- Task: move a carriage along a beam, from a stepper motor's shaft.
- Rack: module 1, 20°, 8 mm wide, teeth down.
- Motor: 42.3 mm square, shaft 5 mm with a 0.5 mm flat, 24 mm long. Its face lies 6.5 mm from the rack's near side, behind a 5 mm plate.
- A shelf of the beam overhangs the motor, 9.5 mm above the rack's pitch line. The motor's height is free otherwise.
- Beyond the rack's far side the beam's underside lies 0.5 mm below the pitch line.
- Force at the teeth: up to 26 N, reversing; 150 mm/s.
- Lint, no regular oiling.
- Quantity: 500 a year.

The shelf decides the size. Half the motor is 21.15 mm and the shelf is 9.5 mm above the pitch line, so the pitch radius must exceed 11.65 mm. A small pinion gives more force and finer steps. I take 26 teeth, 13 mm, which leaves 1.35 mm over the motor; 24 teeth would leave only 0.35 mm.

The teeth are 7 mm wide, 0.5 mm inside the rack on each side. At 26 N their stress is about 26 ÷ (7 × 1 × 0.35) = 11 N/mm², so plain C45, blackened, is enough. The part is turned and reamed in one piece with its hub, then hobbed.

The hub is on the far side from the motor, where the shaft still reaches. It is 14 mm across and 8 mm long, and passes 5.5 mm under the beam. One M3 set screw through it bears on the shaft's flat. The 5 mm bore is reamed over the full 15 mm, so the teeth run true.

The model, in build123d:

```python
"""Carriage pinion. Runs in the rack behind the beam. Its axis is z; z = 0 is the teeth's end toward the motor, 7 mm from the motor's face, and z runs away from the motor"""

import math
from collections import namedtuple
from build123d import *

X = Vector(1, 0, 0)
Z = Vector(0, 0, 1)
THREAD_PITCH = {2: 0.4, 2.5: 0.45, 3: 0.5, 4: 0.7, 5: 0.8}
LEAD_IN = 0.3  # chamfer at seats, dowel holes and shaft ends
BACKLASH = 0.06
Stepper = namedtuple("Stepper", "side length pitch hole deep pilot pilot_h shaft shaft_l flat_l front rear corner")
NEMA17 = Stepper(42.3, 40, 31, 3, 4.5, 22, 2, 5, 24, 15, 8, 9, 4.5)
MODULE = 1
CARRIAGE_PINION, CARRIAGE_PINION_Y, CARRIAGE_HUB = 26, (6.5, 13.5), (14, 8)


def aim(at, way, across=None):
    """The place whose z runs along way, with its x along across."""
    return Plane(origin=Vector(at), z_dir=Vector(way), x_dir=across).location


def extent(span):
    return span[1] - span[0]


def polar(r, degrees):
    return r * math.cos(math.radians(degrees)), r * math.sin(math.radians(degrees))


def outline(corners, plane=Plane.XY):
    """A sketch through corners (u, v) or (u, v, radius)."""
    area = sum(a[0] * b[1] - b[0] * a[1] for a, b in zip(corners, [*corners[1:], corners[0]]))
    with BuildSketch(plane) as sketch:
        Polygon(*[c[:2] for c in (corners if area > 0 else corners[::-1])], align=None)
        for u, v, radius in (c for c in corners if len(c) > 2 and c[2]):
            fillet(sketch.vertices().sort_by_distance((u, v, 0))[0], radius)
    return sketch.sketch


def half_section(outside, inside=()):
    """Half the section of a turned piece: both contours as (radius, z), from its lower end up."""
    inside = inside or [(0, outside[0][1]), (0, outside[-1][1])]
    return outline([*outside, *inside[::-1]], Plane.XZ)


Bore = namedtuple("Bore", "kind at along d depth blind head lead pitch", defaults=(False, None, 0, 0))


def tapped(at, along, m, depth, blind=False, pitch=0):
    return Bore("tap", Vector(at), along, m, depth, blind, pitch=pitch or THREAD_PITCH[m])


def reamed(at, along, d, depth, blind=False):
    """H7, with a lead-in."""
    return Bore("ream", Vector(at), along, d, depth, blind, lead=LEAD_IN)


def pilot(hole):
    """Diameter and depth of the drill that goes ahead of a tap or reamer."""
    if hole.kind == "tap":
        return round(hole.d - hole.pitch, 2), hole.depth + 3 * hole.pitch
    return round((hole.d - 0.2) * 20) / 20, hole.depth + 1


def drill(holes):
    """Cuts the holes in the open part."""
    cutters = []
    for hole in holes:
        r = hole.d / 2
        wall = [(hole.head[0] / 2, 0), (hole.head[0] / 2, hole.head[1]), (r, hole.head[1])] if hole.head else [(r + hole.lead, 0), (r, hole.lead)] if hole.lead else [(r, 0)]
        wall.append((r, hole.depth))
        if hole.blind and hole.kind in ("tap", "ream"):
            d, deep = pilot(hole)
            wall += [(d / 2, hole.depth), (d / 2, deep)]
        cutters.append(Solid.revolve(half_section(wall).face(), 360, Axis.Z).moved(aim(hole.at, hole.along)))
    add(cutters, mode=Mode.SUBTRACT)


def gear_teeth(module, teeth, plane=Plane.XY):
    """Involute wheel of 20 degrees pressure angle; a tooth points along +x."""
    angle, pitch = math.radians(20), module * teeth / 2
    base, tip, root = pitch * math.cos(angle), pitch + module, pitch - 1.25 * module
    involute = lambda a: math.tan(a) - a
    half = lambda r: math.degrees((math.pi * module / 2 - BACKLASH) / (2 * pitch) + involute(angle) - involute(math.acos(min(base / r, 1))))
    flank = [max(base, root), (max(base, root) + tip) / 2, tip]
    edges = []
    for k in range(teeth):
        mid, step = 360 * k / teeth, 360 / teeth
        edges += [Edge.make_three_point_arc(*[polar(r, mid + way * half(r)) for r in flank]) for way in (-1, 1)]
        edges.append(Edge.make_line(polar(tip, mid - half(tip)), polar(tip, mid + half(tip))))
        edges.append(Edge.make_line(polar(root, mid + half(root)), polar(root, mid + step - half(root))))
        if root < base:
            edges += [Edge.make_line(polar(root, mid + way * half(root)), polar(base, mid + way * half(root))) for way in (-1, 1)]
    return plane * Face(Wire.combine(edges)[0])


CARRIAGE_PINION_W = extent(CARRIAGE_PINION_Y)
CARRIAGE_PINION_L = CARRIAGE_PINION_W + CARRIAGE_HUB[1]
CARRIAGE_PINION_TIP = (CARRIAGE_PINION + 2) * MODULE / 2
CARRIAGE_PINION_BLANK = [(CARRIAGE_PINION_TIP, 0), (CARRIAGE_PINION_TIP, CARRIAGE_PINION_W), (CARRIAGE_HUB[0] / 2, CARRIAGE_PINION_W),
                         (CARRIAGE_HUB[0] / 2, CARRIAGE_PINION_L - 0.5), (CARRIAGE_HUB[0] / 2 - 0.5, CARRIAGE_PINION_L)]
CARRIAGE_PINION_HOLES = [reamed((0, 0, CARRIAGE_PINION_L), -Z, NEMA17.shaft, CARRIAGE_PINION_L),
                         tapped((CARRIAGE_HUB[0] / 2, 0, CARRIAGE_PINION_L - CARRIAGE_HUB[1] / 2), -X, 3, CARRIAGE_HUB[0] / 2 - 1.5)]

with BuildPart() as pinion:
    revolve(half_section(CARRIAGE_PINION_BLANK[2:]), Axis.Z)
    extrude(gear_teeth(MODULE, CARRIAGE_PINION), CARRIAGE_PINION_W, dir=Z)
    drill(CARRIAGE_PINION_HOLES)

result = pinion.part
```
